A carriage running along a rail needs its open ends closed, and loose chips pushed off the two shafts it runs on, without adding drag. Heights are from the bed and widths are centred on the rail. The carriage end spans 3 to 29 mm in height, 58 mm wide up to 19 mm and 60 mm wide from 20 mm, and its top face must stay free for a load plate. The rail has a foot 26 mm wide and 3 mm high, a web 19.5 mm wide and 18 mm high, and 6 mm shafts centred 13 mm up and 8.25 mm to each side. Two M3 countersunk screws enter the carriage 21.5 mm up and 16 mm to each side. At most 3 mm of length is available at each end. The yearly need is 20,000, for indoor use with dust and light oil.

Touching the rail would add drag, so the cap clears it all round. The gap is 0.5 mm at the shafts, where chips matter, and 0.6 mm over the rail's top. Beside the web it opens to as much as 2 mm, and dust finer than the gaps will pass.

Acetal stands up to the oil, and 20,000 a year pays for a mould. The cap is a flat 2 mm plate without undercuts, with 1° of draft on its rim. It is symmetrical about the rail's centre plane, so one shape fits both ends.

The outline follows the carriage but runs only from 3.5 to 28.5 mm in height. That keeps it 0.5 mm below the load face and 0.5 mm above the rail's foot. The 3.4 mm screw holes have 90° countersinks 6 mm across, which leave 0.7 mm of straight hole under the heads.

The model, in build123d:

```python
"""End cap. Lies on its inner face; its y is the height above the bed."""

from build123d import *

SHAFT_D = 6
SHAFT_PITCH = 16.5
SHAFT_Z = 13
TOP_W = 60
LEG_W = 58
TOP_Z, STEP_Z, UNDER_Z = 29, 19, 3
TOP_CHAMFER, LEG_CHAMFER = 1.7, 2
CAP_T, CAP_UNDER_Z, CAP_H, CAP_DRAFT, CAP_R = 2, 3.5, 25, 1, 1
NOTCH_W, NOTCH_Z = 22, 18.6
THROAT_W, THROAT_Z, WIPER_GAP = 23.5, 8.5, 0.5  # the caps only push chips aside; the open shafts are oiled by hand
CAP_SCREW_PITCH, CAP_SCREW_Z, CAP_HOLE_D, CAP_SINK_D = 32, 21.5, 3.4, 6
CAP_HOLES = [(i * CAP_SCREW_PITCH / 2, CAP_SCREW_Z) for i in (-1, 1)]
ON_EDGE = (Align.CENTER, Align.MIN)


def carriage_outline():
    """The outline that body and end caps share."""
    top, leg = TOP_W / 2, LEG_W / 2
    with BuildSketch() as outline:
        Polygon((0, UNDER_Z), (leg - LEG_CHAMFER, UNDER_Z), (leg, UNDER_Z + LEG_CHAMFER), (leg, STEP_Z),
                (top, STEP_Z + top - leg), (top, TOP_Z - TOP_CHAMFER), (top - TOP_CHAMFER, TOP_Z), (0, TOP_Z), align=None)
        mirror(about=Plane.YZ)
    return outline.sketch


with BuildPart() as cap:
    with BuildSketch() as plate:
        add(carriage_outline())
        with Locations((0, CAP_UNDER_Z)):
            Rectangle(TOP_W, CAP_H, align=ON_EDGE, mode=Mode.INTERSECT)
        fillet(plate.vertices(), CAP_R)
        RectangleRounded(NOTCH_W, NOTCH_Z, CAP_R, align=ON_EDGE, mode=Mode.SUBTRACT)
        RectangleRounded(THROAT_W, THROAT_Z + CAP_R, CAP_R, align=ON_EDGE, mode=Mode.SUBTRACT)
        with Locations((0, SHAFT_Z)), GridLocations(SHAFT_PITCH, 0, 2, 1):
            Circle(SHAFT_D / 2 + WIPER_GAP, mode=Mode.SUBTRACT)
    extrude(amount=CAP_T, taper=CAP_DRAFT)
    with Locations((0, 0, CAP_T)), Locations(*CAP_HOLES):
        CounterSinkHole(CAP_HOLE_D / 2, CAP_SINK_D / 2, CAP_T, 90)

result = cap.part
```
